Two 4 mm steel doors of a vehicle's side locker meet at a seam, and this upright behind the seam stops them and gives the latch something to grip. Take the seam as x = 0, with the latched door at positive x, and the opening's lower edge as z = 0. The opening is 645 mm high. Below it lies a 60 mm strip of skin, and a frame beam's underside is at z = 650; both can be welded to. At z = 330 the latch's cam swings in behind the upright, from x = −18 to 14, with its face 8 mm behind the doors. The other door carries a 4 mm thick tab on its back, from x = −34 to 12 and z = 460 to 560, which the latched door holds shut. Mud and spray reach it. Yearly need: 120.

The cam closes 8 mm behind the doors, so a flat 8 mm plate fills that gap and needs no packing. It is laser-cut from S235 and has no bends. Bare S235 would rust in the mud and spray, so the plate is painted once it is welded in.

The plate is 90 mm wide, from x = −60 to 30, so each door has a strip to shut against and the cam lands on solid metal. It is 690 mm long. Its foot laps 40 mm over the skin below the opening, and its top meets the beam at z = 650. Welded at both ends, it carries the latch's pull into the frame.

The tab would strike a plain plate and hold its door open. A window of 58 × 110 mm with 5 mm corner radii lets it through, with 6 mm to spare at each side and 5 mm above and below. The window lies well above the cam, so it takes no metal from the place that the latch grips.

CAD program (build123d, mm):

```python
"""Mullion, drawn lying flat: x is the brief's x, y is its z plus 610 (the opening's lower edge is y = 610), and the thickness runs along z."""

from math import radians, sin, tan
from build123d import *

def span(middle, size):
    return middle - size / 2, middle + size / 2


def on_z(z, spots):
    return [(u, v, z) for u, v in spots]


UP = (0, 0, 1)
CUT = Mode.SUBTRACT
RAIL_Z = (810, 1060)
SUB_RAIL_H = 200
BEARER_Z = RAIL_Z[1] + SUB_RAIL_H
DOOR_Z = (610, 1255)
LATCH_Z = 940
STOP_T = 8


def outline(*corners):
    """A face through corners (u, v) or (u, v, radius)."""
    points, ends, edges = [Vector(c[0], c[1]) for c in corners], [], []
    for k, (corner, p) in enumerate(zip(corners, points)):
        r = corner[2] if len(corner) > 2 else 0
        u, v = (points[k - 1] - p).normalized(), (points[(k + 1) % len(points)] - p).normalized()
        half = radians(u.get_angle(v)) / 2
        ends.append((p + u * (r / tan(half)), p + (u + v).normalized() * (r / sin(half) - r), p + v * (r / tan(half))) if r else (p, None, p))
    for (start, middle, end), following in zip(ends, ends[1:] + ends[:1]):
        if middle is not None:
            edges.append(Edge.make_three_point_arc(start, middle, end))
        if (following[0] - end).length > 1e-6:
            edges.append(Edge.make_line(end, following[0]))
    face = Face(Wire(edges))
    return face if face.normal_at().Z > 0 else -face


def panel(u, v, radius=0):
    """A rectangle over two spans; a plain number is a size about zero."""
    (u0, u1), (v0, v1) = (s if isinstance(s, tuple) else span(0, s) for s in (u, v))
    return outline((u0, v0, radius), (u1, v0, radius), (u1, v1, radius), (u0, v1, radius))


def along_z(face, start, end, mode=Mode.ADD):
    """Extrudes a sketch in (x, y)."""
    extrude(Plane.XY.offset(start) * face, end - start, dir=UP, mode=mode)


def drill(d, spots, way, depth, mode=CUT):
    """A hole from each spot."""
    add([Solid.make_cylinder(d / 2, depth, Plane(origin=spot, z_dir=way)) for spot in spots], mode=mode)


def cut_plate(shape, thickness, *holes):
    """A flat plate on z = 0; holes are windows, or (diameter, spots)."""
    with BuildPart() as plate:
        along_z(shape, 0, thickness)
        for hole in holes:
            if isinstance(hole, Face):
                along_z(hole, 0, thickness, CUT)
            else:
                drill(hole[0], on_z(0, hole[1]), UP, thickness)
    return plate.part


result = cut_plate(panel((-60, 30), (DOOR_Z[0] - 40, BEARER_Z)), STOP_T, panel((-40, 18), span(LATCH_Z + 180, 110), 5))
```
